An upright motor has to hang beside the lower end of a post, under a work table. Datum: post axis at its lower end; x right, y rearward, z up.

- Post: drawn, chromed steel tube, 22 mm in diameter. It may not be drilled.
- Motor: axis parallel to the post, at x -39, y 64. Its barrel is 90 mm in diameter, from z -4 to z 98, and weighs 2.6 kg in all.
- The barrel has two M5 threads at z 15 and z 83, on the side facing 12 degrees forward of the +x direction.
- Torque reaction up to 0.42 N m; speed up to 3,450 rpm.
- The motor must stay parallel to the post, since a drive shaft leaves its top end.
- The post gets its earth from the motor, through this part.
- It is fitted from below and tightened with a hand key. 1,000 a year.

Post and motor are parallel, so one constant section joins them: a ring round the post, a 16 mm web, and a saddle that follows the barrel over 73 degrees. That suits an extrusion. A year's need is about 98 m of bar, and sawing replaces most machining. Bare 6063-T6 also carries the earth.

The part is 98 mm long, nearly the barrel's length, which keeps the axes parallel. The motor's 26 N at 75 mm gives 1.9 N m at the post. The saddle lies only 45 mm from the motor's axis, so its two screws, 68 mm apart, take 1.2 N m, which is under 20 N each.

The ring is 30 mm outside and reamed to 22.2 mm for chromed tube. A 2 mm slit parts its lug into two ears, drawn together by three M5 screws at 38 mm spacing, so the post needs no hole. One ear is 8 mm thick and tapped; the other is 6 mm with clearance holes. The saddle is 5 mm thick and 7 mm at the motor's screws, where a flat pad seats their heads.

The part in OpenSCAD (millimetres):

```openscad
// Motor bracket.

$fn = 96;
eps = 0.01;

CLEAR_5 = 5.5;  // clearance holes

function polar(r, angle, centre = [0, 0]) = centre + r * [cos(angle), sin(angle)];
function row(count, pitch, middle = 0) = [for (k = [0 : count - 1]) middle + (k - (count - 1) / 2) * pitch];

POST = [661, 292];
POST_D = 22;
POST_BORE = POST_D + 0.2;
POST_LEAD = 0.8;
MOTOR = [622, 356];
MOTOR_D = 90;
BRACKET_L = 98;
BRACKET_RING = 30;
BRACKET_WEB = 16;
SADDLE_T = 5;
SADDLE_ARC = [-71, 2];
SADDLE_SCREW_ANGLE = -12;
SADDLE_PAD = 7;
SADDLE_SCREWS = row(2, 68, BRACKET_L / 2);
EAR_ANGLE = -15;
EAR_OUT = 27;
EAR_SLIT = 2;
EAR_T = [6, 8];
EAR_SCREW_R = 21;
EAR_SCREWS = row(3, 38, BRACKET_L / 2);
MOTOR_FROM_POST = MOTOR - POST;

module rounded_rectangle(size, r) {
    offset(r = r) offset(delta = -r) square(size);
}

// The extrusion: a saddle for the motor, a web, and a ring with a lug round the post.
module bracket_outline() {
    toward = atan2(MOTOR_FROM_POST[1], MOTOR_FROM_POST[0]);
    difference() {
        union() {
            polygon([
                MOTOR_FROM_POST,
                for (a = [SADDLE_ARC[0] : SADDLE_ARC[1]]) polar(MOTOR_D / 2 + SADDLE_T, a, MOTOR_FROM_POST)
            ]);
            circle(d = BRACKET_RING);
            rotate(toward)
                translate([0, -BRACKET_WEB / 2])
                    square([BRACKET_RING, BRACKET_WEB]);
            translate(polar(MOTOR_D / 2, SADDLE_SCREW_ANGLE, MOTOR_FROM_POST))
                rotate(SADDLE_SCREW_ANGLE)
                    translate([-SADDLE_PAD, -7])
                        rounded_rectangle([2 * SADDLE_PAD, 14], 1);
            rotate(EAR_ANGLE)
                translate([0, -EAR_T[0] - EAR_SLIT / 2])
                    rounded_rectangle([EAR_OUT, EAR_T[0] + EAR_T[1] + EAR_SLIT], 1.5);
        }
        translate(MOTOR_FROM_POST) circle(d = MOTOR_D, $fn = 360);
    }
}

module post_bore() {
    translate([0, 0, -eps]) cylinder(d = POST_BORE, h = BRACKET_L + 2 * eps);
    // A chamfer at the mouth of the bore.
    translate([0, 0, BRACKET_L - POST_LEAD - eps])
        cylinder(r1 = POST_BORE / 2 - eps, r2 = POST_BORE / 2 + POST_LEAD + eps, h = POST_LEAD + 2 * eps);
}

module saddle_holes() {
    translate(MOTOR_FROM_POST)
        rotate(SADDLE_SCREW_ANGLE)
            for (z = SADDLE_SCREWS)
                translate([MOTOR_D / 2 - 1, 0, z])
                    rotate([0, 90, 0])
                        cylinder(d = CLEAR_5, h = SADDLE_PAD + 1 + eps);
}

module ear_cuts() {
    rotate(EAR_ANGLE) {
        // the slit parts the lug into two ears
        translate([0, -EAR_SLIT / 2, -eps])
            cube([EAR_OUT + 1, EAR_SLIT, BRACKET_L + 2 * eps]);
        for (z = EAR_SCREWS)
            translate([EAR_SCREW_R, 0, z]) {
                rotate([90, 0, 0]) cylinder(d = CLEAR_5, h = EAR_SLIT + EAR_T[0]);
                rotate([-90, 0, 0]) cylinder(d = 5, h = EAR_SLIT + EAR_T[1]);
            }
    }
}

difference() {
    linear_extrude(BRACKET_L) bracket_outline();
    post_bore();
    saddle_holes();
    ear_cuts();
}
```
